A load port feels under a wafer box for filled or open holes, and so learns the carrier type. We need the piece that fills such a hole, 400,000 a year.

The hole is 14 mm across in a polycarbonate pad 6 mm thick. From below it starts with a recess 17.9 mm across and 1.5 mm deep; behind the pad there is free room. A notch 4 mm wide beside the recess lets a blade in. The piece must end flush with the pad's underside, stay put when a sensor pin pushes it upward, survive washing at 60 °C, and go in by thumb. A factory may lift it out again to change the code.

Thumb fitting and later removal call for a snap in a tough, yielding plastic, so this is an injection-moulded polypropylene plug. A flat head, 17.5 mm across and 1.5 mm thick, fills the recess flush and takes the sensor's push on the recess floor.

Behind it a hollow shank 13.8 mm across is split by a cross of 4.5 mm slits into four legs about 1.1 mm thick. Each leg carries a bead that stands 0.35 mm past the hole's edge, just behind the 6 mm pad. The legs' ends taper for entry. The bead's holding side is a ramp too, not a square step, so a blade under the head draws the legs inward and lifts the plug without breaking it. Two slides in the mould form the neck under the bead.

CAD program (CadQuery, mm):

```python
"""Info plug. Fills an information pad and holds by four ramped legs."""

import cadquery as cq

PLUG_D, PLUG_HEAD, PLUG_BEAD, PLUG_GRIP, PLUG_SLIT = 14, (17.5, 1.5), 0.35, 6, 4.5


def level(z):
    return cq.Workplane("XY").workplane(offset=z)


def plug_slits():
    along_x = level(PLUG_HEAD[1]).rect(PLUG_HEAD[0] - 1, PLUG_SLIT).extrude(2 * PLUG_GRIP, taper=-3)
    along_y = level(PLUG_HEAD[1]).rect(PLUG_SLIT, PLUG_HEAD[0] - 1).extrude(2 * PLUG_GRIP, taper=-3)
    return along_x.union(along_y)


shank, (head, head_t), bead = PLUG_D / 2 - 0.1, PLUG_HEAD, PLUG_D / 2 + PLUG_BEAD
plug = (
    cq.Workplane("XZ")
    .polyline([(0, 0), (head / 2, 0), (head / 2, head_t), (shank, head_t), (shank, PLUG_GRIP), (bead, PLUG_GRIP + 0.4), (bead, PLUG_GRIP + 0.7),
               (shank - 0.3, PLUG_GRIP + 3), (shank - 1.1, PLUG_GRIP + 3), (shank - 1.2, head_t), (0, head_t)])
    .close()
    .revolve(360, (0, 0), (0, 1))
    .cut(plug_slits())
)

result = plug
```
